We need the moving blade for a hand shear, 300 a year, cutting 1 mm steel (shear strength 320 MPa) up to 1,250 mm wide. It must take regrinding on its front face.

Origin: the arm's pivot, arm at zero. The arm's seat is concentric about a point 303 mm behind the pivot and 5,515 mm above it. Angles are from straight down.

- Seat: back edge at 5,521.7 mm radius, 3.79 to 17.11 degrees, with 10 mm corners; floor 11.28 mm behind the cutting plane.
- M10 threads at 5,569 mm radius: 5.15, 6.17, 8.21, 10.26, 12.31, 14.35 and 16.40 degrees.
- Fixed blade: straight, edge 47 mm below the pivot, gap 0.08 mm.

The arm closes to 9.2 degrees below zero, where the tip must have passed the fixed edge. One person pulls, so keep the crossing angle near 6 to 8 degrees over most of the cut. Side thrust is about 30 % of the cutting force.

Hand force depends on the crossing angle. A straight edge starting at 21 degrees would close to under 2 at the tip and need over 0.3 x 320 / tan 2° = 2.7 kN. I make the edge an arc of 5,600 mm radius, concentric with the seat. At the tip it still crosses at about 8.2 degrees: 96 / tan 8.2° = 666 N.

The blade is 78 mm wide, which puts the tip 7 mm below the fixed edge at the end of the stroke. Its back corners have 10 mm radii to match the seat's.

The edge has a 3.3 mm land at 80 degrees, then falls away at 60. The sheet's reaction on that slope pushes the blade toward the fixed one, at the tip with 666 x tan 10° = 117 N against about 200 N of side thrust.

The curved blank is cut from D2 plate, drilled, hardened to 58 HRC and ground 11.2 mm thick. Screw heads lie 1.8 mm under the face, as regrinding allowance. A 1.5 mm land would be gone before that is used up, and on the bare 60 degree slope the sheet would push the blade into the fixed one with 666 x tan 30° = 385 N, more than the side thrust. So the land is 3.3 mm deep, which leaves 1.5 mm at the last regrind. The front of the back edge is bevelled.

The model, in FreeCAD:

```python
"""Upper blade. Lies flat, with the face that passes the lower blade on top."""

import math
import FreeCAD as App
import Part
from FreeCAD import Vector

BLADE_T = 11.2
BLADE_PITCH = 200
EDGE_R, EDGE_CENTRE, EDGE_FROM, EDGE_TO = 5600, (-303, 5515), 3.8, 17.1
BLADE_W, BLADE_HOLE_UP, LAST_HOLE = 78, 31, 16.4
BACK_BEVEL = (18, 7)
EDGE_ANGLE = 80
EDGE_LAND = 3.3  # regrinding the front face takes 1.8 of it
BACK_OFF = 60
BLADE_SINK = 26  # the ISO 10642 M10 heads lie 1.8 under the faces, which are reground and made up with shims


def polar(centre, radius, angle):
    return Vector(centre[0] + radius * math.cos(math.radians(angle)), centre[1] + radius * math.sin(math.radians(angle)), 0)


def on_blade(up, angle):
    """The point that lies so far above the upper blade's edge, where the edge has that slope."""
    return polar(EDGE_CENTRE, EDGE_R - up, angle - 90)


BLADE_HOLES = [on_blade(BLADE_HOLE_UP, LAST_HOLE - i * math.degrees(BLADE_PITCH / EDGE_R)) for i in (0, 1, 2, 3, 4, 5, 5.5)]


def blade_outline(stock=0):
    middle = (EDGE_FROM + EDGE_TO) / 2
    edges = [
        Part.Arc(on_blade(-stock, EDGE_FROM), on_blade(-stock, middle), on_blade(-stock, EDGE_TO)).toShape(),
        Part.LineSegment(on_blade(-stock, EDGE_TO), on_blade(BLADE_W, EDGE_TO)).toShape(),
        Part.Arc(on_blade(BLADE_W, EDGE_TO), on_blade(BLADE_W, middle), on_blade(BLADE_W, EDGE_FROM)).toShape(),
        Part.LineSegment(on_blade(BLADE_W, EDGE_FROM), on_blade(-stock, EDGE_FROM)).toShape(),
    ]
    return Part.Face(Part.Wire(edges))


LAND_UP = EDGE_LAND / math.tan(math.radians(EDGE_ANGLE))

heel = LAND_UP + (BLADE_T - EDGE_LAND) / math.tan(math.radians(BACK_OFF))
section = [(0, BLADE_T), (LAND_UP, BLADE_T - EDGE_LAND), (heel, 0), (BLADE_W + 2, 0), (BLADE_W + 2, BLADE_T - BACK_BEVEL[1] * (1 + 2 / BACK_BEVEL[0])), (BLADE_W - BACK_BEVEL[0], BLADE_T)]

blade = blade_outline(1).extrude(Vector(0, 0, BLADE_T))

# the two upright edges at the back
back_corners = [
    e for e in blade.Edges
    if e.BoundBox.ZLength > BLADE_T / 2
    and math.hypot(e.CenterOfMass.x - EDGE_CENTRE[0], e.CenterOfMass.y - EDGE_CENTRE[1]) < EDGE_R - BLADE_W / 2
]
blade = blade.makeFillet(10, back_corners)

points = [Vector(EDGE_CENTRE[0], EDGE_CENTRE[1] - EDGE_R + up, z) for up, z in section]
profile = Part.Face(Part.makePolygon(points + points[:1]))
blade = blade.common(profile.revolve(Vector(*EDGE_CENTRE, 0), Vector(0, 0, 1), 20))

sink_depth = (BLADE_SINK - 11) / 2  # 90 degree countersink
holes = []
for p in BLADE_HOLES:
    bore = Part.makeCylinder(11 / 2, BLADE_T - sink_depth, p)
    sink = Part.makeCone(11 / 2, BLADE_SINK / 2, sink_depth, p + Vector(0, 0, BLADE_T - sink_depth))
    holes.append(bore.fuse(sink))
blade = blade.cut(holes)

result = blade
Part.show(result)
```
